This piece joins a two-finger gripper to a robot's tool face and should add as little length as possible. Datum: the flat end of the gripper's body, with Z toward the fingers and X across the body.

- Gripper body: 71.9 mm wide in X and 36 mm thick. Each side face has two M3 threads at Z = 5, Y = ±5.5.
- The motor, in a rubber boot 34 mm across, stands 7.8 mm out of the body's end, on the axis, and must not be touched.
- Tool face, parallel to the body's end: four M6 threads, 8 mm deep, on a 50 mm circle at 45°; 31.5 mm H7 recess, 6 mm deep; 6 mm pin hole at Y = 25. The face is 63 mm across.
- Button-head M6 screws, 3.3 mm high and 10.5 mm across, must lie below the body.
- Peak load: 35 N m tipping, 54 N m twist.
- Splashes; 2,000 a year.

Length comes first, and the motor sets it: 7.8 mm of motor, 0.5 mm of air and 1.7 mm of floor make a 10 mm base. The screws fit the same height, as a 3.3 mm head on a 6 mm seat ends at 9.3 mm.

I mill it from 6061-T6 block and anodise it. The 3 mm pilot, 31.46 mm across, is cut in the second set-up and also backs the thin floor. The motor's recess is 35 mm across, which leaves 2 mm to the screws' counterbores. A pressed dowel fixes the angle.

Two ears, 6 mm thick and 22 mm wide, rise 10 mm beside the body with 0.05 mm of play. Countersunk M3 screws go in from the sides, so the gripper comes off without reaching under it. Tipping over the body's edge loads each by 35,000 / 18 / 4 = 490 N on average, and twist by 54 / (4 x 0.036) = 375 N.

The part in FreeCAD (millimetres):

```python
"""Gripper adapter. Z runs from the tool face, z = 0, toward the fingers; the end of the gripper's body, the brief's datum, is at z = 10."""

import FreeCAD as App
import Part
from FreeCAD import Vector

LEAD_IN = 0.5
PLAY = 0.02
PIN_PRESS = 0.015
CLEARANCE = {3: 3.4, 4: 4.5, 6: 6.6, 8: 9, 10: 11}
SUNK_HEAD = 2.24  # ISO 10642, in diameters
SUNK = 0.2  # countersunk heads lie this far under the face
ISO_R = 31.5
ISO_CIRCLE_R = 25
ISO_RECESS_R = 15.75
ISO_PIN = 6
ADAPTER, ADAPTER_PILOT, ADAPTER_BAR, ADAPTER_SEAT, ADAPTER_COUNTERBORE = 10, 3, 22, 6, 11
EAR_IN, EAR_OUT, EAR_TOP, EAR_SCREW_Y, EAR_SCREW_Z = 36, 42, 20, 15, 5.5
MOTOR_FACE = 20
MOTOR_R = 16
MOTOR_LENGTH = 16.8
BOOT_WALL = 1
MOTOR_RECESS, MOTOR_RECESS_R = MOTOR_FACE - MOTOR_LENGTH - BOOT_WALL - 0.5, MOTOR_R + BOOT_WALL + 0.5
X, Y, Z = Vector(1, 0, 0), Vector(0, 1, 0), Vector(0, 0, 1)


def spaced(count):
    return [(k + 0.5) * 360 / count for k in range(count)]


def circle_of(radius, angles, z=0):
    return [App.Rotation(Z, a).multVec(Vector(radius, 0, z)) for a in angles]


def countersunk(d, depth):
    """The hole for a countersunk screw whose head ends at z = 0."""
    head_r, hole_r = SUNK_HEAD * d / 2, CLEARANCE[d] / 2
    neck = hole_r - head_r
    head = Part.makeCone(hole_r, head_r + 1.5 * SUNK, 1.5 * SUNK - neck, Vector(0, 0, neck))
    shank = Part.makeCylinder(hole_r, neck + depth, Vector(0, 0, -depth))
    return head.fuse(shank)


EAR_SCREW_PLACES = [
    App.Placement(Vector(side * (EAR_OUT - SUNK), EAR_SCREW_Y, z), App.Rotation(Y, 90 * side))
    for side in (1, -1)
    for z in (EAR_SCREW_Z, -EAR_SCREW_Z)
]
TO_TIPS = App.Placement(Vector(0, 0, 0), App.Rotation(X, -90))

disc = Part.makeCylinder(ISO_R, EAR_TOP)
bar = Part.makeBox(2 * EAR_OUT, ADAPTER_BAR, EAR_TOP, Vector(-EAR_OUT, -ADAPTER_BAR / 2, 0))
adapter = disc.fuse(bar).removeSplitter()
corners = [
    e for e in adapter.Edges
    if abs(e.CenterOfMass.z - EAR_TOP / 2) < 0.01 and abs(e.CenterOfMass.x) < ISO_R
]
adapter = adapter.makeFillet(4.5, corners)

adapter = adapter.cut(Part.makeBox(2 * EAR_IN, 2 * EAR_IN, EAR_TOP, Vector(-EAR_IN, -EAR_IN, ADAPTER)))
adapter = adapter.cut(Part.makeCylinder(MOTOR_RECESS_R, ADAPTER - MOTOR_RECESS, Vector(0, 0, MOTOR_RECESS)))

pilot_r = ISO_RECESS_R - PLAY
pilot = Part.makeCylinder(pilot_r, ADAPTER_PILOT - LEAD_IN, Vector(0, 0, LEAD_IN - ADAPTER_PILOT))
lead_in = Part.makeCone(pilot_r - LEAD_IN, pilot_r, LEAD_IN, Vector(0, 0, -ADAPTER_PILOT))
adapter = adapter.multiFuse([pilot, lead_in]).removeSplitter()

holes = []
for p in circle_of(ISO_CIRCLE_R, spaced(4)):
    holes.append(Part.makeCylinder(CLEARANCE[6] / 2, ADAPTER, p))
    holes.append(Part.makeCylinder(ADAPTER_COUNTERBORE / 2, ADAPTER - ADAPTER_SEAT, p + Vector(0, 0, ADAPTER_SEAT)))
holes.append(Part.makeCylinder(ISO_PIN / 2 - PIN_PRESS, ADAPTER, Vector(0, ISO_CIRCLE_R, 0)))
ear_screw = countersunk(3, EAR_OUT - EAR_IN)
for place in EAR_SCREW_PLACES:
    holes.append(ear_screw.transformed((TO_TIPS.inverse() * place).toMatrix()))
for hole in holes:
    adapter = adapter.cut(hole)

result = adapter.removeSplitter()
Part.show(result)
```
